An exosuit's hip block needs a plate on its belt side. It covers two open bearing bores and carries the belt's top bolt.

Datum: midway between the bores, on the block's front face; x across, y up, mm. The bores are 28 across, at (±70, 0). In each sits a pivot screw on an 18 washer, with its head 2.3 in front of the face; both must come out with your plate in place. A spine, 110 wide with its top at y 18 and 4 corner radii, stands 7 proud between the bores and carries the belt. M3 threads wait at (±70, 26). The belt's M5 bolt comes from the front at (0, 40) and needs a thread. Behind it, springs pass 6.5 from the face and come 2.3 nearer in use. The bolt also holds the back tether, a strap between two washers, which fill the 4 from your plate to the belt.

Take the suit's whole weight, 50 N, on that bolt. Sweat. 50 a year.

I use a flat 3 mm plate of 6061-T6, laser cut, drilled and anodised. At 3 mm it just hides the pivot screws' heads.

The spine is in the way, so the plate becomes an arch over it with 0.5 mm of play, and a lobe 24 mm wide rises from the middle to the belt bolt. The narrowest part of the arch is 13.5 mm high. If the 50 N pulls the bolt straight forward, the arch bends beside the lobe: 25 N × 52 mm over 13.5 × 3² / 6 gives 64 MPa, which 6061-T6 carries easily.

Holes of 19 mm over the pivots let the 18 mm washers out and still cover most of each bore. Three millimetres hold too little M5 thread, so the lobe has a 6.4 mm hole for a clinch nut, which stays short of the springs. The two M3 screws are countersunk, so nothing stands up under the belt.

The model, in FreeCAD:

```python
"""Belt plate."""

import FreeCAD as App
import Part
from FreeCAD import Vector

SIDES = (1, -1)
CLEAR = {2: 2.4, 2.5: 3.1, 3: 3.4, 4: 4.5, 5: 5.5}
SUNK_HEAD = 2.24  # ISO 10642: head over thread diameter
CLINCH = {4: (5.4, 7.9), 5: (6.4, 8.7)}  # self-clinching nuts: shank and body
PIVOT_X = 70
BAR_H = 36
SPINE_L = 110
SPINE_R = 4
EAR_HOLE_Y = 26
BELT_PLATE_SCREWS = [(s * PIVOT_X, EAR_HOLE_Y) for s in SIDES]
TOP_BOLT = 40  # it also holds the back tether; drawn down on the cloth, it passes its nut and ends short of the bowing strips
SHEET = 3
BELT_PLATE_L, BELT_PLATE_LOW, BELT_PLATE_TOP, LOBE_W, SPINE_PLAY = 178, -19, 32, 24, 0.5  # outline
PIN_ACCESS_D = 19  # each pin's screw and washer come out through the plate
PIVOTS = [(s * PIVOT_X, 0) for s in SIDES]


def fillet_corners(shape, x, y, radius):
    """Round the upright edges at (x, y) and (-x, y)."""
    edges = [
        e for e in shape.Edges
        if e.BoundBox.ZLength > SHEET / 2
        and abs(abs(e.CenterOfMass.x) - x) < 0.01
        and abs(e.CenterOfMass.y - y) < 0.01
    ]
    return shape.makeFillet(radius, edges)


def belt_plate_blank():
    blank = Part.makeBox(BELT_PLATE_L, BELT_PLATE_TOP - BELT_PLATE_LOW, SHEET, Vector(-BELT_PLATE_L / 2, BELT_PLATE_LOW, 0))
    lobe = Part.makeBox(LOBE_W, TOP_BOLT, SHEET, Vector(-LOBE_W / 2, 0, 0))
    lobe_end = Part.makeCylinder(LOBE_W / 2, SHEET, Vector(0, TOP_BOLT, 0), Vector(0, 0, 1), 180)
    blank = blank.multiFuse([lobe, lobe_end]).removeSplitter()

    spine_w = SPINE_L + 2 * SPINE_PLAY
    spine_top = BAR_H / 2 + SPINE_PLAY
    blank = blank.cut(Part.makeBox(spine_w, 2 * BAR_H, SHEET, Vector(-spine_w / 2, spine_top - 2 * BAR_H, 0)))

    blank = fillet_corners(blank, BELT_PLATE_L / 2, BELT_PLATE_LOW, 8)
    blank = fillet_corners(blank, BELT_PLATE_L / 2, BELT_PLATE_TOP, 8)
    blank = fillet_corners(blank, LOBE_W / 2, BELT_PLATE_TOP, 6)
    blank = fillet_corners(blank, spine_w / 2, spine_top, SPINE_R + SPINE_PLAY)
    return fillet_corners(blank, spine_w / 2, BELT_PLATE_LOW, SPINE_R)


plate = belt_plate_blank()
screw_r = CLEAR[3] / 2
head_r = SUNK_HEAD * 3 / 2
sink = head_r - screw_r  # 90 degree countersink
for x, y in BELT_PLATE_SCREWS:
    plate = plate.cut(Part.makeCylinder(screw_r, SHEET, Vector(x, y, 0)))
    plate = plate.cut(Part.makeCone(screw_r, head_r, sink, Vector(x, y, SHEET - sink)))
plate = plate.cut(Part.makeCylinder(CLINCH[5][0] / 2, SHEET, Vector(0, TOP_BOLT, 0)))
for x, y in PIVOTS:
    plate = plate.cut(Part.makeCylinder(PIN_ACCESS_D / 2, SHEET, Vector(x, y, 0)))

result = plate
Part.show(result)
```
